Digging tooth for the bucket of a toy face shovel.

- It points forward from the bucket's lip, breaks into heaps of loose plastic pieces, and must not hurt a hand.
- The lip is 7.8 mm thick. Each tooth plugs by hand into a 4.9 mm hole in its edge, with a counterbore 6.2 mm across whose floor lies 3.1 mm from the hole cell's centre. As far beyond that centre, the hole opens into a pocket 1 mm long, where a snap lip can catch.
- Loads at the tip: 28 N along the tooth when the machine drives into something solid, and up to 33 N square to the lip when the bucket tilts against it and one tooth takes it all.
- A lost or broken tooth should be easy to replace.
- 100,000 a year.

A cone on a plain round peg is replaceable by hand and moulds in one piece of PA66 with 30% glass. The body is 20 mm long. It starts 7.2 mm across, inside the lip's thickness, and tapers to a blunt 2.4 mm tip with a chamfer, for the sake of fingers.

Pushing force goes through the peg's 6 mm collar onto the floor of the counterbore: 28 N on about 9 mm² is 3 MPa.

Tilting is harder. At the peg's neck, 33 N at the tip acts about 21 mm away. A whole ring there, 4.8 mm outside and 2.6 mm inside, sees about 69 MPa. In ABS, which yields near 40 MPa, it would bear only about 19 N. A slotted snap peg would be weaker still: with its slot parallel to the lip, the legs above and below it would bend separately, with a section modulus of about 2.5 mm³ between them instead of the ring's 9.9 mm³. In ABS, such a tooth would bear only about 5 N and miss the 33 N by about 28 N.

So the peg has neither slot nor snap lips, and the material is PA66 with 30% glass, which bears over 100 MPa even when damp. The whole ring takes its 69 MPa whichever way the tooth is turned. Four low ribs, 1.8 mm wide and only 1.2 mm long, hold it in the 4.9 mm hole, just short of the pocket. They lie on a 4.93 mm circle. The kit's axles slide with about 10 N where a hole nips them by 0.03 mm over 0.6 mm, so the same nip over twice that length should give about 20 N; this grip is still to be tried by hand. The bore is 2.6 mm across.

The same bore continues 15 mm into the tooth, narrowing, so that the thick root doesn't sink. The last 5 mm stay solid.

The model, in FreeCAD:

```python
"""Tooth, of PA66 with 30% glass. It points along x from the centre of the hole's cell; z runs along the lip's edge, and y is square to the lip."""

import FreeCAD as App
import Part
from FreeCAD import Vector

GRID = 8.0
PIN_D, PIN_END = 4.8, 7.9
PEG_BORE = 2.6
COLLAR_D, COLLAR_T = 6.0, 0.8
RIB_D, RIB_W, RIB_AT, RIB_LONG = 4.93, 1.8, 5.7, 1.2  # they grip the hole just short of its pocket, with about 20 N, still to be tried
BUSH_D = 7.2
TOOTH_LONG, TOOTH_TIP_D = 20.0, 2.4
X = Vector(1, 0, 0)


def shank(root):
    pin = Part.makeCylinder(PIN_D / 2, PIN_END, Vector(root - PIN_END, 0, 0), X)
    collar = Part.makeCylinder(COLLAR_D / 2, COLLAR_T, Vector(root - COLLAR_T, 0, 0), X)
    return pin.fuse(collar)


def peg(root):
    """A plain peg along -x from the face between two cells: hollow but not slotted, with four low ribs that grip the hole."""
    x = root - RIB_AT - RIB_LONG
    flat = Part.makeBox(RIB_LONG, GRID, RIB_W, Vector(x, -GRID / 2, -RIB_W / 2))
    upright = Part.makeBox(RIB_LONG, RIB_W, GRID, Vector(x, -RIB_W / 2, -GRID / 2))
    ribs = flat.fuse(upright).common(Part.makeCylinder(RIB_D / 2, RIB_LONG, Vector(x, 0, 0), X))
    bore = Part.makeCylinder(PEG_BORE / 2, PIN_END, Vector(root - PIN_END, 0, 0), X)
    return shank(root).fuse(ribs).removeSplitter().cut(bore)


root, tip = GRID / 2, GRID / 2 + TOOTH_LONG
bush = Part.makeCone(BUSH_D / 2, BUSH_D / 2 - 0.3, 6, Vector(root, 0, 0), X)
taper = Part.makeCone(BUSH_D / 2 - 0.3, TOOTH_TIP_D / 2, TOOTH_LONG - 6.6, Vector(root + 6, 0, 0), X)
point = Part.makeCone(TOOTH_TIP_D / 2, TOOTH_TIP_D / 2 - 0.5, 0.6, Vector(tip - 0.6, 0, 0), X)
hollow = Part.makeCone(PEG_BORE / 2, 0.9, TOOTH_LONG - 5, Vector(root, 0, 0), X)
tooth = bush.multiFuse([taper, point]).cut(hollow)

result = tooth.fuse(peg(root)).removeSplitter()
Part.show(result)
```
